This is the main half of a robot's hand; it pitches ±130° on the forearm. Origin: wrist centre; x toward the tool, y along the pitch axis.

- Forearm head: 53 mm radius, y = ±32. Its trunnion carries a 40 × 52 × 7 bearing from y = −35 outward.
- Tool reducer: seat at x = 105, pilot 60 mm, case 86 mm, sixteen M4 on 77 mm.
- Cross shaft at x = 77: two 17 × 30 × 7 bearings from y = −32 outward, and a mitre pair with 27 mm gears inside.
- A 9 mm belt joins trunnion and cross shaft at y = −54 to −63. Tension roller: M4 at x = 44, z = 7.8. Cover outside, ending before y = −85.
- Opposite cheek: joint at y = 44, M6 at (x, z) = (66, 0), (80, ±21), (87, 0), dowels at (73, ±11).
- Pitch drive peaks at 150 N m. IP65; 400 a year.

Everything that needs alignment goes into one casting: trunnion bearing, cross shaft and reducer seat. It is A356, light because it hangs at the end of the arm, and sand-cast without a core, since every hollow opens outward. Three milled sides finish it.

The near side is a wall from y = −35 to −50, which leaves 3 mm to the forearm head. The belt runs in an open pocket in front of it, closed by the cover on a face at y = −69. Two M6 threads hold that cover.

From this wall a bridge crosses to the cheek's joint at y = 44. It stays ahead of the head, with a rounded nose beginning about 55 mm from the pitch axis, and its front is milled flat at x = 105 for the reducer. The cross shaft's 30 mm bore runs into the bridge, so both bearings get full support.

The trunnion turns freely, so the cheek joint passes the whole 150 N m, nearly all of it as a twist about the joint's own middle. Four M6 screws of grade 8.8, at 10 kN each, a friction of 0.15 and 63 mm of summed distance from that middle, hold about 95 N m. The two dowels, 22 mm apart, take the other 55 N m at 2.5 kN each. On 5 mm of each dowel's length that presses the casting with 100 MPa, against a yield of about 165 MPa in the T6 state. The dowels must therefore fit closely in the cheek too, or the joint shifts at each peak.

The model, in FreeCAD:

```python
"""Swivel housing."""

import math
import FreeCAD as App
import Part
from FreeCAD import Vector

HAND = 153  # wrist centre to the flange face
PX = Vector(1, 0, 0)
PY = Vector(0, 1, 0)
NY = Vector(0, -1, 0)
PZ = Vector(0, 0, 1)
ORIGIN = Vector(0, 0, 0)
DRAFT = 1.5  # degrees, on cast walls
STOCK = 3
LEAD = 0.5  # lead-in chamfer of seats and spigots
TIGHT = 0.01  # interference of a bearing ring
PITCH = {3: 0.5, 4: 0.7, 5: 0.8, 6: 1, 8: 1.25, 10: 1.5, 12: 1.75, 16: 2, 20: 2.5}  # ISO 261


def ring(at, pcd, count):
    """Points on a pitch circle about X, at even steps that straddle the first axis."""
    angles = [math.radians((k + 0.5) * 360 / count) for k in range(count)]
    return [at + Vector(0, pcd / 2 * math.cos(a), pcd / 2 * math.sin(a)) for a in angles]


def outline(corners, y, inset=0):
    """A counterclockwise polygon of (x, z) corners at a height y, moved inward by inset; a third number rounds that corner."""
    points = [Vector(c[0], y, c[1]) for c in corners]
    count = len(points)
    bends = []
    for k, corner in enumerate(corners):
        a = (points[k] - points[k - 1]).normalize()
        b = (points[(k + 1) % count] - points[k]).normalize()
        half = a.getAngle(b) / 2
        inward = Vector(-a.z - b.z, 0, a.x + b.x).normalize()
        at = points[k] + inward * (inset / math.cos(half))
        if len(corner) > 2:
            convex = a.x * b.z - a.z * b.x > 0
            radius = corner[2] - inset if convex else corner[2] + inset
            reach = radius * math.tan(half)
            middle = at + (b - a).normalize() * (radius / math.cos(half) - radius)
            bends.append((at - a * reach, middle, at + b * reach))
        else:
            bends.append((at,))
    edges = []
    for k, bend in enumerate(bends):
        if len(bend) == 3:
            edges.append(Part.Arc(*bend).toShape())
        edges.append(Part.LineSegment(bend[-1], bends[(k + 1) % count][0]).toShape())
    return Part.Wire(edges)


def mirrored(corners):
    """Half an outline, completed across its first axis."""
    return [*corners, *[(c[0], -c[1], *c[2:]) for c in corners[::-1] if c[1]]]


def raised(corners, y, height, draft):
    """Extrudes an outline along Y, with draft."""
    inset = abs(height) * math.tan(math.radians(draft))
    return Part.makeLoft([outline(corners, y), outline(corners, y + height, inset)], True, True)


def turned(profile, at, way):
    """Revolves corners (diameter, height) about an axis."""
    points = [Vector(d / 2, 0, h) for d, h in profile]
    solid = Part.Face(Part.makePolygon(points + points[:1])).revolve(ORIGIN, PZ, 360)
    solid.Placement = App.Placement(at, App.Rotation(PZ, way))
    return solid


def holes(spots, way, d, depth, kind):
    """Holes from points on a face that looks along way: "tap" or "ream"."""
    if kind == "ream":
        drill, drilled = d - 0.2, depth + 1
    else:
        drill, drilled = round(d - PITCH[d] + 0.01, 1), depth + 3 * PITCH[d]
    point = drill / 2 * math.tan(math.radians(20))
    profile = [(0, 1), (d, 1), (d, -depth), (drill, -depth), (drill, -drilled), (0, -drilled - point)]
    return [turned(profile, at, way) for at in spots]


def seat(at, way, d, height, fit=False):
    """A round machined face or bore, from its floor up along way. A fit has a lead-in."""
    mouth = [(d, height - LEAD), (d + 2 * LEAD, height)] if fit else [(d, height)]
    return turned([(0, 0), (d, 0), *mouth, (0, height)], at, way)


REGISTER = 4
A6_CASE, A6_CASE_PCD, A6_CASE_SCREWS, A6_PILOT = 86, 77, 16, 60
BORE_CLIP = (31.4, 1.2)  # DIN 472 for a 30 mm bore: groove, thickness
TRUNNION_END = 50
CROSS_BEARING, CROSS_WAY, CHEEK_IN = 32, 28, 35  # the cross shafts' first bearing, the bore that their gears pass, the near cheek's inner face
A6_FACE = HAND - 10
A6_SEAT = A6_FACE - 38
WRIST_BELT = 77
IDLER_AT = (42, 7.8)
COVER_SEAT = 69
COVER = mirrored([(118, 39, 30), (-48, 54, 38)])
COVER_SPOTS = [(32, -32), (32, 32)]
BELT_ROOM = mirrored([(111, 33, 24), (44, 39, 5), (42, 26, 8), (24, 26, 8), (22, 41, 5), (-41, 46, 31)])
BRIDGE = mirrored([(A6_SEAT + 4, 44), (91, 44, 15), (44, 0, 23)])
BRIDGE_TOP = 44
CHEEK_SPOTS, CHEEK_PINS = [(66, 0), (80, -21), (80, 21), (87, 0)], [(73, -11), (73, 11)]
ROLLER_THROW = 2  # the idler's eccentric, drawn half way through its travel
ROLLER_HOLE = Vector(IDLER_AT[0] + ROLLER_THROW, 1 - TRUNNION_END, IDLER_AT[1])

groove, thick = BORE_CLIP
a6_seat = Vector(A6_SEAT, 0, 0)
SWIVEL_CUTS = [
    # cover face
    Part.makeBox(170, 2, 110, Vector(-50, -COVER_SEAT - 2, -55)),
    # mitre gear passage, cross shaft bearings, circlip groove
    seat(Vector(WRIST_BELT, 0, 0), NY, CROSS_WAY, TRUNNION_END),
    seat(Vector(WRIST_BELT, -CROSS_BEARING, 0), NY, 30, TRUNNION_END - CROSS_BEARING, fit=True),
    seat(Vector(WRIST_BELT, -CROSS_BEARING - 14, 0), NY, groove, thick + 0.1),
    # idler seat
    seat(ROLLER_HOLE, NY, 34, 3),
    # cheek face
    Part.makeBox(56, 2, 92, Vector(52, BRIDGE_TOP, -46)),
    # trunnion passage, support bearing
    seat(Vector(0, -TRUNNION_END - 1, 0), PY, 48, TRUNNION_END + 1 - CHEEK_IN),
    seat(Vector(0, -CHEEK_IN - 7.3, 0), PY, 52 - TIGHT, 7.3, fit=True),
    # bridge face
    Part.makeBox(STOCK + 1, 70, 92, Vector(A6_SEAT, -22, -46)),
    # reducer face, reducer pilot, mitre gear room
    seat(a6_seat, PX, A6_CASE + 1, 14),
    seat(Vector(A6_SEAT - REGISTER, 0, 0), PX, A6_PILOT, REGISTER, fit=True),
    seat(Vector(WRIST_BELT, 0, 0), PX, 32, A6_SEAT - REGISTER - WRIST_BELT),
    # cover screws, tension roller
    *holes([Vector(x, -COVER_SEAT, z) for x, z in COVER_SPOTS], NY, 6, 13, "tap"),
    *holes([ROLLER_HOLE], NY, 4, 7.5, "tap"),
    # cheek screws, dowels
    *holes([Vector(x, BRIDGE_TOP, z) for x, z in CHEEK_SPOTS], PY, 6, 13, "tap"),
    *holes([Vector(x, BRIDGE_TOP, z) for x, z in CHEEK_PINS], PY, 5, 6, "ream"),
    # reducer case screws
    *holes(ring(a6_seat, A6_CASE_PCD, A6_CASE_SCREWS), PX, 4, 10, "tap"),
]


def swivel_body():
    parting = -TRUNNION_END
    # rounds the bridge's far corners off toward the A6 reducer
    profile = [(A6_SEAT + 5, -45.5), (A6_SEAT - 6, -48, 20), (84, -56, 30), (40, -58), (40, -80), (A6_SEAT + 5, -80)]
    nose = Part.Face(outline(profile, 0)).revolve(ORIGIN, PX, 180)

    body = raised(COVER, parting, TRUNNION_END - CHEEK_IN, DRAFT)
    body = body.makeFillet(8, [e for e in body.Edges if e.CenterOfMass.y > -CHEEK_IN - 0.01])
    body = body.fuse(raised(COVER, parting, -(COVER_SEAT + 2 - TRUNNION_END), 1)).removeSplitter()
    body = body.fuse(raised(BRIDGE, parting, TRUNNION_END + BRIDGE_TOP + 2, 1)).removeSplitter()
    body = body.fuse(raised(BRIDGE, parting, -12, 30)).removeSplitter()
    body = body.cut(nose)
    return body.cut(raised(BELT_ROOM, -COVER_SEAT - 2, COVER_SEAT + 2 - TRUNNION_END, 2))


swivel = swivel_body()
for cutter in SWIVEL_CUTS:
    swivel = swivel.cut(cutter)

result = swivel.removeSplitter()
Part.show(result)
```
